Two steel jaws of one-handed pruning shears, each 4 mm thick, swing on this pivot through 42° at every cut. Counting back from the front face, it passes a blade with a 9 mm round bore, which turns on it, then a hook with a 6.6 mm square hole, corner radii 0.8 mm, which must keep it from turning, then a disc spring 0.4 mm high as set, a 1.6 mm washer and an M6 lock nut up to 7 mm high. It carries 1,500 N across the joint between the jaws and about 150 N along its axis, which has to press the blade onto the hook with no side play; the joint is greased but open to rain and sap, and 100,000 are made a year.

Head, round shoulder, square neck and thread in one piece suit cold heading. The bolt is headed from 23MnB4 wire, thread rolled, hardened, ground on the shoulder and blackened.

The shoulder is 8.95 mm, for 0.05 mm of play in the blade. It is 3.7 mm long, shorter than the blade is thick, so the 14 mm head bears on the blade and the nut's pull reaches the cutting edges. A shoulder longer than 4 mm would rest on the hook and leave the blade loose.

The neck is 6.43 mm square, with corners cut to 8 mm so that they clear the hole's radii. It ends 0.3 mm short of the hook's back, so the disc spring bears on the hook. About 40 mm² carries the 1,500 N: 38 MPa in shear.

The stack is at most 17 mm, so 18 mm under the head brings the thread right through the nut.

CAD program (FreeCAD, mm):

```python
"""Pivot bolt. z = 0 under the head."""

import math

import FreeCAD as App
import Part
from FreeCAD import Vector

PIVOT_D = 9
KEY_AF = 6.6
HEAD_D, HEAD_H, HEAD_RIM = 14, 2.8, 1.8
PIVOT_PLAY, KEY_PLAY = 0.05, 0.17  # in the blade's bore and in the hook's square
SHOULDER_L, NECK_D, NECK_L, LEAD_IN = 3.7, 8, 4, 0.3  # the shoulder is shorter than the blade, so the nut sets the pressure on the edges
BOLT_L, THREAD_D = 18, 6  # M6


def edges_at(shape, z):
    """Edges that lie level at height z."""
    return [e for e in shape.Edges if all(abs(v.Z - z) < 1e-6 for v in e.Vertexes)]


# domed head, level at the crown
dome_h = HEAD_H - HEAD_RIM
dome_r = ((HEAD_D / 2) ** 2 + dome_h**2) / (2 * dome_h)
dome_mid = Vector(HEAD_D / 4, 0, HEAD_H - dome_r + math.sqrt(dome_r**2 - (HEAD_D / 4) ** 2))

centre = Vector(0, 0, 0)
corner = Vector(HEAD_D / 2, 0, 0)
rim = Vector(HEAD_D / 2, 0, HEAD_RIM)
crown = Vector(0, 0, HEAD_H)
profile = Part.Wire([
    Part.LineSegment(centre, corner).toShape(),
    Part.LineSegment(corner, rim).toShape(),
    Part.Arc(rim, dome_mid, crown).toShape(),
    Part.LineSegment(crown, centre).toShape(),
])
bolt = Part.Face(profile).revolve(centre, Vector(0, 0, 1), 360)
bolt = bolt.makeFillet(1.2, edges_at(bolt, HEAD_RIM))

for diameter, length, lead in [
    (PIVOT_D - PIVOT_PLAY, SHOULDER_L, LEAD_IN),
    (NECK_D, SHOULDER_L + NECK_L, LEAD_IN),
    (THREAD_D, BOLT_L, 2 * LEAD_IN),
]:
    shank = Part.makeCylinder(diameter / 2, length, Vector(0, 0, -length))
    bolt = bolt.fuse(shank.makeChamfer(lead, edges_at(shank, -length)))

# four flats make the neck square
key = KEY_AF - KEY_PLAY
neck_end = -SHOULDER_L - NECK_L
flats = Part.makeCylinder(PIVOT_D, NECK_L, Vector(0, 0, neck_end)).cut(
    Part.makeBox(key, key, NECK_L, Vector(-key / 2, -key / 2, neck_end))
)

result = bolt.cut(flats).removeSplitter()
Part.show(result)
```
